In each breaker pole a bell crank squeezes the contact spring. Two side plates, one on each side, carry its pivot and guide the trunnion that it pushes.

Heights are from the pole's axis, distances from the box's end wall at its floor, 62 mm below the axis. The wall leans outward by 1°.

- Pivot pin: 10 mm, 73 mm in, 40 mm up.
- Trunnion pins: 10 mm, on the axis, moving from 67 to 79 mm in, with 1.5 mm spare at each end.
- The plates stand against a copper block 44 mm wide, with M8 threads 24 mm in, 17 and 37 mm down. From 46 mm down the block widens into its wings. The crank between the plates is 42 mm wide.
- A thrust plate, 8 mm thick, lies on the wall from 24 to 50 mm up.
- Spring force 2,000 N; crank arms 40 and 72 mm. The pivot pushes toward the wall.
- Live at 12 kV, in dry SF6.
- 18,000 a year.

The pivot takes the spring's force and the link's: 2,000 x (1 + 40/72) = 3.1 kN, or 1.56 kN for each plate. I lead that straight into the wall instead of through the screws. The back edge follows the wall's 1° lean, and a notch at its top leans on the thrust plate, which lies level with the pivot. The 9 mm screw holes give enough play for the plate to settle against them.

At 4 mm thick, the pin bears on its hole with 1,560 / (10 x 4) = 39 MPa, which is light for S355.

The slot is 25 mm long and 10.2 mm high. That gives the trunnion its 12 mm of travel and 1.5 mm at each end.

The plate is flat, so one shape serves both sides of the pole. Laser cutting makes outline and slot in one go; only the pivot hole is reamed. The main corners have a radius of 6 mm, because the piece is live. Zinc protects it.

The model, in build123d:

```python
"""Pivot cheek. Its back leans on the end wall of the box, its notch on the thrust plate.

x = 0 is the middle of the pole, and the end wall stands at x = -169 at its floor; y is the height from the axis.
"""

import math
from build123d import *

CUT = Mode.SUBTRACT
AXIS_Z = 180
GAP, WIPE, SLOT_ROOM = 9, 3, 1.5  # the trunnion travels by gap plus wipe, with this room at each end
BOX_X = 175
BOX_FLOOR = -62
BOX_WALL = 6
CHEEK_SCREWS = [(-145, -17), (-145, -37)]
CHEEK_T = 4
TRUNNION_X = -102
CHEEK_Z, CHEEK_HEEL, CHEEK_NOSE = (-46, 54), -130, (-74, -14)
THRUST_T = 8
THRUST_Z = 86
BELL_AT = (-96, AXIS_Z + 40)
BELL_DOWN = 40
PIVOT_D = 10
CLEARANCE = {4: 4.5, 5: 5.5, 6: 6.6, 8: 9, 10: 11, 16: 18}  # holes for screws, ISO 273 medium
CUT_PLAY = 0.2
MOULD_DRAFT = 1


def outline(*points, radius=0, mode=Mode.ADD):
    area = sum(a[0] * b[1] - a[1] * b[0] for a, b in zip(points, points[1:] + points[:1]))
    with BuildSketch(mode=Mode.PRIVATE) as shape:
        Polygon(*(points if area > 0 else points[::-1]), align=None)
        if radius:
            fillet(shape.vertices(), radius)
    add(shape.sketch, mode=mode)


def patch(x0, y0, x1, y1, radius=0, mode=Mode.ADD):
    outline((x0, y0), (x1, y0), (x1, y1), (x0, y1), radius=radius, mode=mode)


def bores(d, *points):
    with Locations(*(points or [(0, 0)])):
        Circle(d / 2, mode=CUT)


def lean(height, draft=MOULD_DRAFT):
    return height * math.tan(math.radians(draft))


low, high = [(BOX_WALL - BOX_X - lean(z - BOX_FLOOR), z) for z in CHEEK_Z]
with BuildPart() as cheek:
    with BuildSketch():
        outline(low, (CHEEK_HEEL, low[1]), CHEEK_NOSE, (CHEEK_NOSE[0], high[1]), high, radius=6)
        bores(PIVOT_D, (BELL_AT[0], BELL_DOWN))
        bores(CLEARANCE[8], *CHEEK_SCREWS)
        with Locations((TRUNNION_X + (GAP + WIPE) / 2, 0)):
            SlotCenterToCenter(GAP + WIPE + 2 * SLOT_ROOM - CUT_PLAY, PIVOT_D + CUT_PLAY, mode=CUT)
        with Locations(Pos(BOX_WALL - BOX_X, BOX_FLOOR) * Rot(Z=MOULD_DRAFT)):
            patch(-THRUST_T, THRUST_Z, THRUST_T, 2 * THRUST_Z, mode=CUT)
    extrude(amount=CHEEK_T / 2, both=True)

result = cheek.part
```
